A small servo motor drives a toothed belt inside a robot's elbow. It needs a mount that lets the fitter slip the belt on and then tension it.

Datum: motor axis in its middle position. The motor weighs 1.4 kg. It has a 60 mm square flange 8 mm thick, a 50 mm pilot 2.5 mm high, and four 5.5 mm holes on a 70 mm circle. It gives 0.64 N m, three times that at peak, to a pulley of 19 mm pitch radius.

The mount lies against a milled aluminium pad, about 89 mm long at the datum and 68 mm across, with a 52 mm hole for the pulley. The pad can be tapped beside the hole. The motor must move 3 mm each way across the pad's length, toward the belt's other pulley and back. Tensioning is done from the motor's side. 400 pieces a year.

Peak belt pull is only 3 × 0.64 / 0.019 ≈ 100 N, so a flat plate will do: 5 mm S235, laser-cut and zinc-plated. It measures 88 × 60 mm. Moved 3 mm each way it sweeps 66 mm, inside the pad's 68.

A 50.2 mm hole centres the motor's pilot. Four M5 threads on the 70 mm circle take the motor's screws from behind. With 12 mm screws through the 8 mm flange, 4 mm of thread engages and the tips stay 1 mm below the far face, so the plate can slide on the pad.

Four slots, 5.5 mm wide, stand 36 mm to each side of the axis, outside the motor's flange, where a key reaches the clamping screws. Their centres run 6 mm, which gives the 3 mm of travel each way.

The model, in build123d:

```python
"""Roll motor plate."""

import math
from collections import namedtuple
from build123d import *

UP = (Align.CENTER, Align.CENTER, Align.MIN)
CUT = Mode.SUBTRACT
WAYS = {"+X": (1, 0, 0), "-X": (-1, 0, 0), "+Y": (0, 1, 0), "-Y": (0, -1, 0), "+Z": (0, 0, 1), "-Z": (0, 0, -1)}
Bolts = namedtuple("Bolts", "plane spots m length grip sunk through washer drilled", defaults=(0,) * 5)  # the plane is where the thread begins
Servo = namedtuple("Servo", "frame pilot pcd m hole flange shaft shaft_l housing brake encoder way swivel", defaults=(0,))


def facing(way, x=0, y=0, z=0):
    """The plane through a point that looks one way; upright planes have their own Y upward."""
    right = {"+X": "+Y", "-X": "-Y", "+Y": "-X"}.get(way, "+X")
    return Plane((x, y, z), x_dir=WAYS[right], z_dir=WAYS[way])


def polar(r, angle):
    return r * math.cos(math.radians(angle)), r * math.sin(math.radians(angle))


def circle(n, pcd, start=0):
    return tuple(polar(pcd / 2, start + 360 * k / n) for k in range(n))


def grid(xs, ys):
    return tuple((x, y) for x in xs for y in ys)


def behind(plane):
    """The same plane, seen from its other side."""
    return Plane(plane.origin, x_dir=-plane.x_dir, z_dir=-plane.z_dir)


ELBOW_RISE = 100
PITCH = {3: 0.5, 4: 0.7, 5: 0.8, 6: 1, 8: 1.25, 10: 1.5, 12: 1.75, 16: 2}
CLEARANCE = {3: 3.4, 4: 4.5, 5: 5.5, 6: 6.6, 8: 9, 10: 11, 12: 13, 16: 17.5}
WASHER = (5.3, 10, 1)
ROLL_SERVO = Servo(frame=60, pilot=50, pcd=70, m=5, hole=5.5, flange=8, shaft=11, shaft_l=28, housing=58, brake=32, encoder=26, way=1)


def motor_bolts(plane, servo, length):
    return Bolts(plane, circle(4, servo.pcd, 45), servo.m, length, servo.flange)


ROLL_CENTRES, ROLL_BELT_ANGLE = 102, 189
ROLL_PLATE = Plane(facing("+X", 70, 0, ELBOW_RISE).location * Pos(*polar(ROLL_CENTRES, ROLL_BELT_ANGLE)) * Rot(0, 0, 90))
ROLL_PLATE_SIZE, ROLL_PLATE_TRAVEL = (88, 60, 5), 3  # the plate slides so far each way: in to take the belt, out to tension it
ROLL_MOTOR = ROLL_PLATE.offset(-ROLL_PLATE_SIZE[2])
ROLL_PLATE_BOLTS = Bolts(behind(ROLL_PLATE), grid((-36, 36), (-16, 16)), 5, 16, ROLL_PLATE_SIZE[2], washer=WASHER[2])
ROLL_MOTOR_BOLTS = motor_bolts(behind(ROLL_MOTOR), ROLL_SERVO, 12)._replace(through=ROLL_PLATE_SIZE[2])


def on(frame, feature):
    """A plane, seat, flat or screw pattern carried into another frame."""
    place = frame.location if isinstance(frame, Plane) else frame
    return Plane(place * feature.location) if isinstance(feature, Plane) else feature._replace(plane=on(place, feature.plane))


def within(plane, feature):
    """The same feature, in the coordinates of a piece that stands on that plane."""
    return on(plane.location.inverse(), feature)


def rod(d, z0, z1, mode=Mode.ADD, plane=Plane.XY, spots=((0, 0),)):
    with Locations(*[plane.location * Pos(x, y, z0) for x, y in spots]):
        Cylinder(d / 2, z1 - z0, align=UP, mode=mode)


def thread_depth(b):
    return b.through or math.ceil(b.length - b.grip + 1.5 * PITCH[b.m])


def drill_depth(b):
    return b.through or b.drilled or math.ceil(thread_depth(b) + 2 * PITCH[b.m])


def tap_drill(m):
    return round(m - PITCH[m] + 0.01, 1)


def tapped_holes(*patterns):
    for b in patterns:
        rod(b.m, -thread_depth(b), 0, CUT, b.plane, b.spots)
        if not b.through:
            rod(tap_drill(b.m), -drill_depth(b), 0, CUT, b.plane, b.spots)


length, width, t = ROLL_PLATE_SIZE
with BuildPart() as plate:
    with BuildSketch():
        RectangleRounded(length, width, 5)
        Circle(ROLL_SERVO.pilot / 2 + 0.1, mode=CUT)
        with Locations(*ROLL_PLATE_BOLTS.spots):
            SlotCenterToCenter(2 * ROLL_PLATE_TRAVEL, CLEARANCE[ROLL_PLATE_BOLTS.m], rotation=90, mode=CUT)
    extrude(amount=t)
    tapped_holes(within(ROLL_MOTOR, ROLL_MOTOR_BOLTS))

result = plate.part
```
